- Fixed pivot on which the tilting beam of a welding positioner swings, through 135 degrees at 2.2 degrees per second.
- Datum: the outer face of a side plate 12.4 mm thick, with a 96 mm bore and four M10 threads 65 mm from its centre: above, below and to each side.
- The beam's bronze bush lies from 14.7 to 62.7 mm inward. Its 80 mm bore closes by up to 0.07 mm when pressed in.
- Radial load on the bush: up to 31 kN.
- On one side of the machine a 25 mm drive shaft runs through the centre. Its reducer sits flat against the outside, centred by a 49.94 mm spigot, with four M8 screws at ±48 and ±30 mm.
- It must come out without moving the beam sideways.
- The bush needs grease from outside, in dust. 120 a year.

To come out sideways, the pivot must be a flanged plug fitted from outside. It is turned from C45 with a 79.83 mm journal, a 95.92 mm pilot for the plate's bore and a 156 mm flange, 16 mm thick. The journal keeps about 0.1 mm of running play after the bush has closed.

A 50 mm bore clears the drive shaft and centres the reducer. The journal is still stiff: 31 kN acts 25 mm from the plate, and 775 N m over 42,300 mm³ gives 18 MPa. Pressure on the bush is 31,000 / (80 × 45) = 8.6 MPa, which suits slow bronze.

Four M10 screws hold the flange. Their heads are sunk 10.5 mm so that the reducer lies flat. A 5 mm grease way enters at the flange's rim, runs along inside the wall and comes out under the bush, so greasing needs no dismantling. A usual 15 mm grease coupler needs 7.5 mm beside the nipple's axis, and round the flange's faced seat the plate stands 0.3 mm higher. With the way 6.5 mm from the seat, the coupler would lack 1.3 mm, so the way enters at 8.5 mm. That leaves 0.7 mm at the plate, and the coupler stays within the flange's 16 mm, clear of the reducer. A straight M6 nipple is then enough, and it can be replaced with the pivot in place. The M6 x 6 plug that closes the lengthwise way is sunk 0.5 mm and leaves 3.5 mm of the 5 mm entry open.

CAD program (FreeCAD, mm):

```python
"""Trunnion."""

import math
import FreeCAD as App
import Part
from FreeCAD import Vector


def polar(radius, angle):
    return radius * math.cos(math.radians(angle)), radius * math.sin(math.radians(angle))


def bolt_circle(diameter, count, first=0):
    return [polar(diameter / 2, first + 360 * k / count) for k in range(count)]


def corners(x, y):
    return [(x, y), (-x, y), (-x, -y), (x, -y)]


def top(z):
    return App.Placement(Vector(0, 0, z), App.Rotation())


def side(radius, angle):
    """A face that looks outward at the angle, with x along the rim and y up."""
    turn = App.Placement(Vector(0, 0, 0), App.Rotation(Vector(0, 0, 1), angle))
    return turn * App.Placement(Vector(radius, 0, 0), App.Rotation(Vector(1, 1, 1), 120))


PLATE_1_2 = 12.7
CLEAR = {4: 4.5, 5: 5.5, 6: 6.6, 8: 9, 10: 11, 12: 13.5, 16: 17.5, 20: 22}
COUNTERBORE = {6: (11, 6.5), 8: (15, 8.5), 10: (18, 10.5), 16: (26, 17)}  # for ISO 4762 heads: diameter, depth
PILOT_FIT = 0.08  # play of a pilot in a hole that is bored after welding
WELD_STOCK = 0.3  # taken off a seat and its face after welding, in one holding
CHASSIS_X = 405
INNER_X, SEAT_X = CHASSIS_X - PLATE_1_2, CHASSIS_X - WELD_STOCK
TRUNNION_D, TRUNNION_PILOT, TRUNNION_BORE, TRUNNION_FLANGE, TRUNNION_T = 80, 96, 50, 156, 16
TRUNNION = (-60, [(TRUNNION_D - 0.17, INNER_X - SEAT_X), (TRUNNION_PILOT - PILOT_FIT, 0), (TRUNNION_FLANGE, TRUNNION_T)], [(TRUNNION_BORE, TRUNNION_T)])
TRUNNION_SCREWS, REDUCER_SCREWS = bolt_circle(130, 4), corners(48, 30)
GREASE_TURN, GREASE_R, GREASE_OUT, GREASE_D, GREASE_THREAD = 120, 33, -32, 5, 8  # in at the flange's rim, along, and out at the journal
GREASE_WAYS = [((0, TRUNNION_T / 2 + 0.5), TRUNNION_FLANGE / 2 - GREASE_R, side(TRUNNION_FLANGE / 2, GREASE_TURN)),  # a 15 mm grease coupler clears the plate here
               (polar(GREASE_R, GREASE_TURN), TRUNNION_T - GREASE_OUT + GREASE_D, top(TRUNNION_T)),
               ((0, GREASE_OUT), TRUNNION_D / 2 - GREASE_R, side(TRUNNION_D / 2, GREASE_TURN))]  # place, depth and face


def half_section(start, outside, inside, edge=0.8):
    """The corners of a turned piece's half section, on the XZ plane, with every outside corner chamfered."""
    def steps(rows):
        starts = [start] + [z for _, z in rows[:-1]]
        return [p for (d, end), low in zip(rows, starts) for p in ((d / 2, low), (d / 2, end))]

    sharp = [Vector(r, z, 0) for r, z in steps(outside) + steps(inside)[::-1]]
    points = []
    for before, corner, after in zip(sharp[-1:] + sharp, sharp, sharp[1:] + sharp[:1]):
        come, go = corner - before, after - corner
        if come.cross(go).z > 0:
            size = min(edge, come.Length / 3, go.Length / 3)
            points += [corner - come * (size / come.Length), corner + go * (size / go.Length)]
        else:
            points.append(corner)
    return [Vector(p.x, 0, p.y) for p in points]


def cut_holes(part, points, diameter, depth, face):
    """Holes that go in from the plane face."""
    holes = []
    for x, y in points:
        hole = Part.makeCylinder(diameter / 2, depth)
        hole.Placement = face * App.Placement(Vector(x, y, -depth), App.Rotation())
        holes.append(hole)
    return part.cut(holes)


def cut_counterbored(part, points, size, depth, face):
    part = cut_holes(part, points, CLEAR[size], depth, face)
    return cut_holes(part, points, *COUNTERBORE[size], face)


section = half_section(*TRUNNION)
trunnion = Part.Face(Part.makePolygon(section + section[:1])).revolve(Vector(0, 0, 0), Vector(0, 0, 1), 360)
trunnion = cut_counterbored(trunnion, TRUNNION_SCREWS, 10, TRUNNION_T, top(TRUNNION_T))
trunnion = cut_holes(trunnion, REDUCER_SCREWS, 8, TRUNNION_T, top(TRUNNION_T))
for at, depth, face in GREASE_WAYS:
    trunnion = cut_holes(trunnion, [at], GREASE_D, depth, face)
for at, _, face in GREASE_WAYS[:2]:  # M6, for the nipple and for the plug
    trunnion = cut_holes(trunnion, [at], 6, GREASE_THREAD, face)

result = trunnion.removeSplitter()
Part.show(result)
```
